- Closes the top of a small humanoid robot's torso and carries its turning head. 400 a year.
- Datum: the neck axis, with x across and y to the back.
- Above: the neck servo's output disc, 20 mm across, with four M2 threads on a 14 mm circle. Its centre screw has a 6.9 mm flange and is driven from below.
- Below: two torso plates, 42 mm over their outer faces, with M2 threads in their lips at x ±20, y ±13. The rear plate's two lips begin at x ±15, with a gap between them for the leads.
- Two servo-type leads come down from the head behind the disc, each sliding through a rubber grommet for a 10 mm hole, with a 12.4 mm rim.
- The front shell is 85 mm wide at this level. The shoulder brackets swing past at x ±47.
- Load: 1.7 N m about the neck axis if the head is held. Indoor use, with falls.

The plate is loaded mainly in its own plane and needs no threads, so a flat laser-cut blank of 1.5 mm aluminium does the job without a bend. Black anodising finishes it.

It measures 85 x 42 mm: flush with the torso plates, as wide as the front shell, and more than 4 mm clear of the shoulder brackets.

An 8 mm hole in the middle lets the centre screw's flange through to the disc. Four 2.2 mm holes round it take the disc's screws; an M2x4 leaves 2.5 mm in the thread. Four 2.4 mm holes at the lips allow for the scatter of folded parts.

The two 10 mm lead holes are at x ±8.5, y 14. There is little choice: the grommet's rim clears the disc by 0.2 mm on one side and stays 0.8 mm inside the plate's rear edge on the other. Outward, the rear lips are only 0.3 mm away from it.

CAD program (build123d, mm):

```python
"""Top plate."""

import math
from build123d import *

SHEET, FRAME = 1.5, 2  # this plate; the torso plates, whose M2 threads are one diameter long
M2_CLOSE = 2.2
M2_CLEAR = 2.4
DECK = 19
SCREW_CIRCLE, CENTRE_HOLE = 14, 8
TOP_W = 85
PLATE_Y = DECK + FRAME
TOP_SCREW = (20, 13)
NECK_HOLE = (8.5, 14)
WIRE_HOLE_D = 10


def sin(a):
    return math.sin(math.radians(a))


def cos(a):
    return math.cos(math.radians(a))


def ring(start=0):
    """The four screws of a horn."""
    return [(SCREW_CIRCLE / 2 * cos(start + a), SCREW_CIRCLE / 2 * sin(start + a)) for a in range(0, 360, 90)]


def pair(x, y):
    return [(x, y), (-x, y)]


def four(x, y):
    return pair(x, y) + pair(x, -y)


def holes(d, places):
    """Round holes in the open sketch."""
    with Locations(*places):
        Circle(d / 2, mode=Mode.SUBTRACT)


with BuildPart() as plate:
    with BuildSketch():
        RectangleRounded(TOP_W, 2 * PLATE_Y, 2)
        holes(CENTRE_HOLE, [(0, 0)])
        holes(M2_CLOSE, ring(45))
        holes(M2_CLEAR, four(*TOP_SCREW))
        holes(WIRE_HOLE_D, pair(*NECK_HOLE))
    extrude(amount=SHEET)

result = plate.part
```
